- Pull rod of a lid latch: a cam lever at its top lifts it, and a nut at its bottom pulls on a catch.
- Datum: the lever's pin, 4 mm thick and horizontal, with the latch shut. All distances run down from it.
- Lever: a fork with a 6 mm gap and 5 mm of room round the pin's axis.
- Guides: two 4.2 mm holes, from 15 to 17 mm and from 36 to 38 mm.
- Return spring: bears on an E-clip for a 3.2 mm groove, whose upper face is at 32 mm.
- Nut: M4, 13 mm long, its top at 55 mm; it must adjust by 3 mm each way.
- Pull: 290 N. Stroke: 2.4 mm.
- Flour dust, damp cloths. Two per machine, 8,000 a year.

At 8,000 a year, cold heading pays: it forms the eye from the same 4 mm wire as the shank, with no weld and little waste. The material is 304 stainless.

The head is a 9 mm ball. It takes 30 mm of wire, over seven diameters, so it must be upset in several blows. It is trimmed to 5.5 mm wide, so it has 0.25 mm on each side in the fork, and drilled 4.1 mm for the pin.

The rod reaches 72 mm below the pin. The last 20 mm is first extruded down to 3.5 mm, as rolling raises the crests; the M4 thread rolled on it then comes out at 4 mm and passes the guides. Its length lets the nut move 3 mm up or down from its place. The end has a 0.4 mm chamfer to start the nut.

The clip's groove, 3.2 mm across, is about as weak as the thread's root: 290 N over 8 mm² is 36 MPa. The guides' holes, not strength, ask for the 4 mm shank.

CAD program (CadQuery, mm):

```python
"""Latch rod."""

from math import cos, radians
import cadquery as cq

ROD_D = 4
ROD_L = 72
EYE_D = 9
EYE_W = 5.5
PIN_D = 4
HOUSING_Z = 307
HOUSING_H = 22.5
PAD_H = 3
SEAT_H = 4
CAM_R = 7
CAM_THROW = 1.2
OVER_CENTRE = 10
CLIP_Z = 5
CLIP_T = 0.6
PAD_Z = HOUSING_Z + HOUSING_H + SEAT_H
PIN_Z = PAD_Z + PAD_H + CAM_R + CAM_THROW * cos(radians(OVER_CENTRE))
GROOVE = PIN_Z - HOUSING_Z - CLIP_Z  # the clip's place under the eye

rod = (
    cq.Workplane("XY")
    .sphere(EYE_D / 2)
    .intersect(cq.Workplane("XY").box(EYE_W, 2 * EYE_D, 2 * EYE_D))
    .union(cq.Workplane("XY").circle(ROD_D / 2).extrude(-ROD_L))  # M4 at its end
    .faces("<Z")
    .edges()
    .chamfer(0.4)
)

# for an E-clip DIN 6799 3.2
groove = (
    cq.Workplane("XY", origin=(0, 0, -GROOVE))
    .circle(ROD_D)
    .circle(3.2 / 2)
    .extrude(CLIP_T + 0.05)
)
pin_hole = cq.Workplane("YZ").circle((PIN_D + 0.1) / 2).extrude(EYE_W, both=True)

result = rod.cut(groove).cut(pin_hole)
```
